An electrical mounting plate of 3 mm sheet, about 20 kg with its units and cables, hangs across the nose of a small truck between two steel side plates. Please design the support at each end; 120 a year.

Measure inward from the side plate's inner face and backward from the mounting plate's rear face. The mounting plate has two 11 mm holes at each end, 20 mm inward and 190 mm apart in height, for M8 screws put in from the front. Allow three times the weight for bumps, so 300 N at each end. Heavy ballast plates are lowered past the support during assembly. They come as near as 38 mm inward, and 13 mm backward where they are wider; there they stay 9 mm off the side plate. The side plates are welded and painted before the electrics go in. Indoor use.

Each support is a piece of S235 flat bar, 30 x 8 and 230 mm long, welded upright to the side plate by its edge. Flat bar only has to be sawn, drilled and tapped, and it is painted with the frame.

The ballast and the thread decide the section. At 30 mm wide the bar stays 8 mm clear of the plates that pass inboard, and at 8 mm thick it leaves 5 mm behind it. An angle 30 x 30 x 4 would pass them too, its backward leg flat on the side plate and 5 mm clear, but its 4 mm would give only half a diameter of M8 thread.

Two M8 threads go right through, 20 mm from the side plate and 95 mm above and below the middle. The 8 mm of thickness gives a thread one diameter long, ample for 150 N a screw, so no nuts are needed where no spanner reaches. The length leaves 20 mm beyond each hole. Welding can pull the bar a little out of place; the mounting plate's wide holes absorb that.

The part in build123d (millimetres):

```python
"""Backplate post."""

from functools import cache
from build123d import *

SIDES = (-1, 1)  # here: below and above the middle
BODY_Y, SIDE_T = 425, 6  # outer face of the side plates
INNER_Y = BODY_Y - SIDE_T
BACKPLATE_POST = (8, 30, 230)
BACKPLATE_SCREWS = (798, 190)
UP = (0, 0, 1)
AHEAD = (1, 0, 0)
ASTERN = (-1, 0, 0)
HUNG = (Align.CENTER, Align.CENTER, Align.MAX)
CUT = Mode.SUBTRACT


def on(point, z_dir=UP, x_dir=None):
    """A place at a point, with its z along z_dir."""
    return Plane(origin=point, x_dir=x_dir or ((0, 1, 0) if abs(z_dir[0]) > 0.99 else AHEAD), z_dir=z_dir).location


def drill(places, d, depth=60.0, start=0.0):
    """Holes down the -z of each place."""
    with Locations(*[p * Pos(0, 0, -start) for p in places]):
        Cylinder(d / 2, depth, align=HUNG, mode=CUT)


@cache
def make_backplate_post():
    with BuildPart() as post:
        Box(*BACKPLATE_POST, align=(Align.MIN, Align.MAX, Align.CENTER))
        drill([on((0, BACKPLATE_SCREWS[0] / 2 - INNER_Y, s * BACKPLATE_SCREWS[1] / 2), ASTERN) for s in SIDES], 8)
    return post.part


result = make_backplate_post()
```
